The far end of a stage's 2.97 mm ceramic drive rod needs a support that holds it sideways without play but hardly resists its driving stroke of 1.2 µm along the axis. The rod ends 1.4 mm from the floor of a recess in the rear wall, 3.5 mm across and 2 mm deep, open to the outside; behind the floor is a 0.5 mm land with 0.065 mm of clearance round the rod. Before this support is fitted, a jig sets the rod parallel to the travel within 5 µm, so the rod isn't exactly central, and fitting must not shift it. The support must not stand out of the wall, which carries a bracket. It lives in room air at 10 to 40 °C; 400 are needed a year.

Any ready-made ring would push the rod towards the recess's centre and undo the 5 µm setting. I cast the support in place instead, with the wall facing up and the jig still on. The narrow land alone doesn't dam the resin, which creeps into the 0.065 mm gap and could run on down the rod. A slit ring of soft silicone, put round the rod and pushed against the land's inner side before the pour, stops it there and comes off after the cure.

Soft polyurethane of 80 Shore A fills a ring about 0.27 mm thick and 1.4 mm long. A thin ring like this is stiff when squeezed and soft in shear: I estimate 2 N/µm across and 0.15 N/µm along, still to be tested. The resin that cures in the land's gap, 0.065 mm thick and 0.5 mm long, isn't drawn; it adds about 0.2 N/µm along. The 1.2 µm stroke then meets only 1.2 x 0.35 = 0.42 N.

The fill is 1.8 mm deep. It covers the rod's end by 0.4 mm and stays 0.2 mm below the wall's outer face, clear of a bracket.

The part in OpenSCAD (millimetres):

```openscad
// Rod bush.

$fn = 96;

LENGTH = 40;
FRONT_T = 4;
COLLAR_T = 0.4;
STACK_X = FRONT_T + COLLAR_T;
STACK_L = 5;
ROD_D = 2.97;
ROD_L = 30;
ROD_CHAMFER = 0.15;
BUSH_D = 3.5;
BUSH_DEPTH = 2;
BUSH_L = 1.8;
ROD_X = STACK_X + STACK_L;
BUSH_X = LENGTH - BUSH_DEPTH;

module rod() {
    r = ROD_D / 2;
    rotate_extrude()
        polygon([
            [0, 0],
            [r - ROD_CHAMFER, 0],
            [r, ROD_CHAMFER],
            [r, ROD_L - ROD_CHAMFER],
            [r - ROD_CHAMFER, ROD_L],
            [0, ROD_L]
        ]);
}

module bush() {
    difference() {
        cylinder(d = BUSH_D, h = BUSH_L);
        translate([0, 0, ROD_X - BUSH_X])
            rod();
    }
}

bush();
```
